The moving section of a telescopic fork mast has two uprights. The carriage's rollers run in them, and they run in the fixed mast on rollers of their own. 200 a year are needed.

x is measured from the mast's centre, y along the truck with 0 at the mast's middle, z from the floor with the mast lowered.
- Carriage rollers: 75.5 mm diameter, from x 267 to 296, with centres between z 210 and 1,957.
- Carriage side rollers: 24 mm diameter, 14 mm wide, one in the middle of each carriage roller. They reach x 297.8 and run on the upright's web.
- Fixed rails: flange tips at x 315.
- Weld-on roller hubs with 24 mm spigots, 8 long, at z 225 and 535, on the side facing the fixed rail. They are set 0.25 mm either side of y 0.
- Head plate: underside at z 2,002.
- Tyre below: top at z 170.
- Free depth: y -53 to +59.
- Load on one upright: 4.3 kN m of bending in the y direction, and up to 13.9 kN from a roller.

The carriage's upper and lower rollers press on opposite sides, so the section is a channel that opens towards the carriage. Rolled mast channel has the thick, even flanges this takes, and needs only sawing and a little milling. I use one 100 mm deep in S355, with 45 mm flanges and 12 mm walls.

Inside it is 76 mm wide, which leaves the rollers 0.5 mm. Bending gives 4.3 kN m / 50,900 mm³ = 85 MPa. The channel's back lies at x 310, 5 mm from the fixed flanges.

It is 1,812 mm long, from z 190 to the head plate. That clears the tyre by 20 mm and still ends 20 mm below the lowest roller's centre.

Two 25 mm pockets in the middle of the web take the 24 mm spigots, with room to set the hubs off centre before welding. There the bending stress is low, about 21 MPa at the pockets' edges. They are flat-bottomed and 8.5 mm deep from the channel's back, which leaves 3.5 mm of web for the carriage's side rollers to run on. Holes right through are simpler, but they lie in the side rollers' track, and the 8 mm spigots leave a recess 4 mm deep in the 12 mm web. With the mast lowered, the upper side roller stands right over one: pushed sideways, it drops in until the carriage roller rubs on the web, 2 mm away. The section is symmetrical, so turning the piece half round makes the other upright.

The model, in FreeCAD:

```python
"""Inner rail, drawn as the right-hand one. Here y counts from the truck's nose, so the mast's middle is at y 1430."""

import FreeCAD as App
import Part
from FreeCAD import Vector

MAST_Y = 1430
MAST_FOOT = 185
INNER = (310, 100, 45, 12)
HEAD_LOW = 2002
MAST_ROLLER_ZS = (225, 535)


def channel(section, start, end):
    back, depth, flange, wall = section
    low, high = MAST_Y - depth / 2, MAST_Y + depth / 2
    corners = [(back, low), (back, high), (back - flange, high), (back - flange, high - wall), (back - wall, high - wall), (back - wall, low + wall), (back - flange, low + wall), (back - flange, low)]
    outline = Part.makePolygon([Vector(x, y, start) for x, y in corners + corners[:1]])
    return Part.Face(outline).extrude(Vector(0, 0, end - start))


STUB_SPIGOT = 24
STUB_POCKET = 8.5  # deep enough for the 8 mm spigot; the carriage's side rollers run on the web that is left

part = channel(INNER, MAST_FOOT + 5, HEAD_LOW)
for z in MAST_ROLLER_ZS:
    part = part.cut(Part.makeCylinder((STUB_SPIGOT + 1) / 2, STUB_POCKET, Vector(INNER[0] - STUB_POCKET, MAST_Y, z), Vector(1, 0, 0)))

result = part
Part.show(result)
```
